A delta printer's head hangs on three pairs of parallel arms. At both ends of each pair a cross member carries the two ball joints, and its length decides whether the arms are parallel.

- Ball centres: 70 mm apart, on one axis, 4.5 mm above the face that the member is mounted on.
- Each ball is 9 mm wide, with a 3 mm steel spacer on either side. The inner spacer's foot is a ring of 10 mm outside and 4.8 mm inside diameter, and bears on the member's end.
- An M4 × 25 screw clamps ball and spacers to that end at 2.5 N m.
- Two M4 screws, 16 mm apart and central, come through the mounting face. That face may have a seat up to 1.5 mm deep.
- The axis must lie square without adjustment.
- A crash puts 58 N on a pair of arms.
- 120 a year, all interchangeable.

The length follows from the joints: 70 less one ball width and two spacers, 70 − 9 − 6 = 55 mm. All six bars must share it exactly, so both ends are faced.

I saw them from 12 mm hexagon bar. Sunk 1.5 mm into its seat, the bar beds on three flats and can't turn out of square. Its axis then lies 6 − 1.5 = 4.5 mm above the face. Round bar would need a flat milled on it first.

Tightening to 2.5 N m gives about 3.1 kN (T/0.2d). On the spacer's ring that is some 50 MPa, which 6061-T6 bears easily. The screw reaches 10 mm into the bar, so the end threads are 11.5 mm deep.

The two cross holes are tapped M4 right through, 8 mm either side of the middle, and stay clear of the end holes. The ends are chamfered down to an 11 mm face, which still carries the whole foot of the spacer.

The part in CadQuery (millimetres):

```python
"""Joint bar. All six are alike, so that each pair of arms is parallel. A spacer's foot bears on each end face, with 50 MPa."""

import math

import cadquery as cq

BAR_SCREW_X = 8
ARM_X = 35
BALL_W = 9
SPACER_L = 3
BAR_AF, BAR_L = 12, 2 * ARM_X - BALL_W - 2 * SPACER_L
SIDES = (-1, 1)
DRILL_POINT = 0.3  # a 118 degree point, in diameters
DRILL_D, TAP_D = 3.3, 4


def turned(profile):
    """A solid of revolution about z from points (radius, z)."""
    return cq.Workplane("XZ").polyline(profile).close().revolve(360, (0, 0), (0, 1))


BAR_THREAD, BAR_DRILL, BAR_MOUTH_D = 11.5, 14, 4.6
BAR_FACE_D, BAR_CHAMFER = 11, 1.5

end = BAR_L / 2
half = [(0, end), (BAR_FACE_D / 2, end), (BAR_FACE_D / 2 + BAR_CHAMFER, end - BAR_CHAMFER)]
part = (
    cq.Workplane("XY")
    .polygon(6, BAR_AF / math.cos(math.pi / 6))
    .extrude(end, both=True)
    .intersect(turned([(r, -z) for r, z in half] + half[::-1]))
)

# tapped hole in each end, with a countersunk mouth
end_hole = turned([
    (0, end),
    (BAR_MOUTH_D / 2, end),
    (TAP_D / 2, end - (BAR_MOUTH_D - TAP_D) / 2),
    (TAP_D / 2, end - BAR_THREAD),
    (DRILL_D / 2, end - BAR_THREAD),
    (DRILL_D / 2, end - BAR_DRILL),
    (0, end - BAR_DRILL - DRILL_POINT * DRILL_D),
])
part = part.cut(end_hole).cut(end_hole.mirror("XY"))

# tapped holes across the flats
cross_holes = (
    cq.Workplane("XZ")
    .pushPoints([(0, s * BAR_SCREW_X) for s in SIDES])
    .circle(TAP_D / 2)
    .extrude(BAR_AF, both=True)
)
result = part.cut(cross_holes)
```
